A cabinet's isolating switch sits behind its door, and this part carries a quarter turn to it from the knob on the door and traps the door while the switch is on. From the floor of the switch's plastic socket, which is 26 mm deep and widens from 5.05 to 5.5 mm square, an M4 set screw bears on the part at 17.2 mm; the door's outer face lies at 134.5 mm, with a guide whose throat is 7.8 mm at its narrowest and whose keyhole lets a 2 × 10 mm cross pin pass at off only; and from 135.5 mm the knob's hub has a slot 5.5 mm wide and 11.4 mm long. The door closes over the free end, a forced knob gives 3 N m, the plant room is at 5 to 30 °C, and 1,000 are needed a year.

The part must turn with both ends and hold a cross pin in front of the door's guide. A 5 mm square bar drives by its own flats, so C45 bar is sawn to 143 mm, pointed and cross-drilled, with no cutting along its length. Zinc protects it.

It ends 8.5 mm in front of the door's face, 7.5 mm inside the hub. The pin's hole is at 138 mm, which puts the pin 2.5 mm in front of the guide. The bar's corners measure 7.1 mm across and pass the 7.8 mm throat; the 10 mm pin does not, once turned out of the keyhole.

The hole is the weak section. It leaves two webs of 5 × 1.5 mm, 3.5 mm apart: 3,000 / 3.5 / 7.5 = 114 MPa of average shear, which C45 bears.

The free end tapers at 45° to 3 mm, so it still finds the 5.5 mm slot when the door closes 1.2 mm off line.

The part in build123d (millimetres):

```python
"""Shaft."""

import math
from build123d import *

shaft_w = 5
shaft_l = 143
shaft_point = (3, 2.5)
cross_pin = (2, 10)
cross_pin_in = 5
CUT = Mode.SUBTRACT


def outline(points, plane):
    """A polygon; a third number rounds that corner."""
    with BuildSketch(plane) as sketch:
        Polygon(*[p[:2] for p in points], align=None)
        for p in points:
            if len(p) == 3:
                fillet(sketch.vertices().sort_by_distance((p[0], p[1], 0))[0], p[2])
    return sketch.sketch


def across(axis, at):
    """The plane square to an axis: (y, z) for X, (x, z) for Y, (x, y) for Z."""
    return {"X": Plane.YZ.offset(at), "Y": Plane.XZ.offset(-at), "Z": Plane.XY.offset(at)}[axis]


def raised(sketch, axis, start, end, mode, draft):
    """Extrudes a sketch that lies at start; with draft, in degrees, it narrows toward end."""
    along = getattr(Axis, axis).direction * math.copysign(1, end - start)
    solids = extrude(sketch, abs(end - start), dir=along, mode=Mode.PRIVATE).solids()
    if draft:
        root = Plane(across(axis, start).origin, z_dir=along)
        solids = [solid.draft([face for face in solid.faces() if abs(face.normal_at().dot(along)) < 0.5], root, draft) for solid in solids]
    add(solids, mode=mode)


def rods(d, start, end, at=((0, 0),), axis="Z", mode=Mode.ADD, draft=0):
    with BuildSketch(across(axis, start)) as sketch:
        with Locations(*at):
            Circle(d / 2)
    raised(sketch.sketch, axis, start, end, mode, draft)


def holes(d, start, end, at=((0, 0),), axis="Z", draft=0):
    rods(d, start, end, at, axis, CUT, draft)


def pads(w, h, start, end, at=((0, 0),), axis="Z", r=0, mode=Mode.ADD, draft=0):
    with BuildSketch(across(axis, start)) as sketch:
        with Locations(*at):
            if 2 * r == min(w, h):
                SlotOverall(max(w, h), 2 * r, rotation=90 * (h > w))
            elif r:
                RectangleRounded(w, h, r)
            else:
                Rectangle(w, h)
    raised(sketch.sketch, axis, start, end, mode, draft)


def turned(points, mode=Mode.ADD):
    revolve(outline(points, Plane.XZ), Axis.Z, mode=mode)


r, length = shaft_point[0] / 2, shaft_point[1]
with BuildPart() as part:
    pads(shaft_w, shaft_w, 0, shaft_l)
    turned([(r, shaft_l), (r + length, shaft_l - length), (r + length, shaft_l)], CUT)
    holes(cross_pin[0], -shaft_w, shaft_w, [(0, shaft_l - cross_pin_in)], "X")

result = part.part
```
